Three hinged blades turn on a rotor hub's posts, and this part shuts them in from above.
- Datum: rotor axis, z = 0 at the post tops.
- Posts: three of 3 mm, 5.5 mm from the axis, 120° apart, each with a hole for a 1.4 mm screw (head 2.7 mm across, 1.16 high).
- Blade eyes: 5.8 mm across, their tops 0.25 mm or so below z = 0. They must swing freely.
- Centre: a 4.2 mm boss, also ending at z = 0. A 1.2 mm screw with a 2.7 mm head passes through it and holds the rotor on its shaft.
- At up to 7,600 rpm each blade pulls outward with about 9 N.
- The owner takes it off to change blades.
- 800,000 a year.

The cap must hold the blades down without pinching them. It rests on the three posts and the centre boss, so the screws clamp plastic on plastic and never touch an eye. It also ties the post tops together, so they share the blades' pull.

It is a flat ABS moulding, 1.8 mm thick. The outline is a rounded triangle whose 3.1 mm corners are centred on the posts, just enough to cover the eyes. The top edge is bevelled by 0.4 mm.

Recesses of 3 mm, 0.9 mm deep, take most of each blade screw's head and leave 0.9 mm under it. The centre screw bears on the full thickness, because it carries the whole rotor. All holes are plain clearance holes, so the threads stay in the parts below and the cap lifts off. It parts at its underside and needs no slides.

The part in CadQuery (millimetres):

```python
"""Hub cap."""

from math import atan2, degrees
import cadquery as cq

hub_screw_free, hub_screw_recess = 1.6, 3.0  # arms and rotors
shaft_screw_free = 1.4  # holds the hub on the shaft
blades = 3
pivot_r = 5.5
lobe_r = 3.1
cap_high = 1.8
cap_recess = 0.9
edge_high = 0.4
side_inset = 0.03
top_inset = 0.4


def hub_plan(inset=0.0):
    """A triangle with a round lobe about each pivot, drawn inset inside its outline."""
    return (
        cq.Sketch()
        .regularPolygon(pivot_r + 2 * (lobe_r - inset), blades, angle=-90)
        .vertices()
        .fillet(lobe_r - inset)
    )


side_high = cap_high - edge_high

body = (
    cq.Workplane("XY")
    .placeSketch(hub_plan())
    .extrude(side_high, taper=degrees(atan2(side_inset, side_high)))
)
edge = (
    cq.Workplane("XY", origin=(0, 0, side_high))
    .placeSketch(hub_plan(side_inset))
    .extrude(edge_high, taper=degrees(atan2(top_inset - side_inset, edge_high)))
)

cap = (
    body.union(edge)
    .faces(">Z")
    .workplane(origin=(0, 0, cap_high))
    .polarArray(pivot_r, 0, 360, blades)
    .cboreHole(hub_screw_free, hub_screw_recess, cap_recess)
    .faces(">Z")
    .workplane(origin=(0, 0, cap_high))
    .hole(shaft_screw_free)
)

result = cap
```
